This piece ends a robot's steel column, and a separately machined mounting plate is bolted on top of it.

- Column below: square box, 180 outside, 6 mm wall, corners rounded at 12. It is welded on.
- Mounting plate above: four M12 x 35 screws at (±104, ±104) from the column's axis. They pass 12 mm of plate and 2 mm of peel shim. There is no access for nuts.
- A connector 58 across passes down through the middle.
- Cabinet covers leave 244 mm between them.
- Peak overturning moment 1,070 Nm, from any direction.
- Indoors, coated; 200 a year.

The worst moment acts across a diagonal, where one screw does nearly all the work: 1,070 / 0.294 = 3.6 kN. That screw stands about 25 mm outside the column's rounded corner. Across the corner of a 20 mm plate some 95 mm of width resists it, so the stress is 90,000 / 6,320 = 14 MPa.

Twenty millimetres also gives each M12 screw 20 mm of thread, 1.7 diameters, so the holes are tapped right through and no nut is needed.

I saw a 240 mm square from wide flat S235 bar, and bore and tap it before welding, while it is easy to hold. The weld will pull it slightly out of flat. That is acceptable, because the shims take it up and this face locates nothing. The middle bore is 70, which leaves 6 mm round the connector.

The part in FreeCAD (millimetres):

```python
"""Column head. Z = 0 on its top."""

import FreeCAD as App
import Part
from FreeCAD import Vector

TOP_PLATE, TOP_BORE = (240, 240), 70
TOP_BOLTS = [(x, y) for x in (-104, 104) for y in (-104, 104)]
COLUMN_HEAD = 20


def drill(shape, points, diameter, depth):
    holes = [Part.makeCylinder(diameter / 2, depth, Vector(x, y, -depth)) for x, y in points]
    return shape.cut(holes)


head = Part.makeBox(*TOP_PLATE, COLUMN_HEAD, Vector(-TOP_PLATE[0] / 2, -TOP_PLATE[1] / 2, -COLUMN_HEAD))
head = drill(head, [(0, 0)], TOP_BORE, COLUMN_HEAD)
head = drill(head, TOP_BOLTS, 12, COLUMN_HEAD)

result = head
Part.show(result)
```
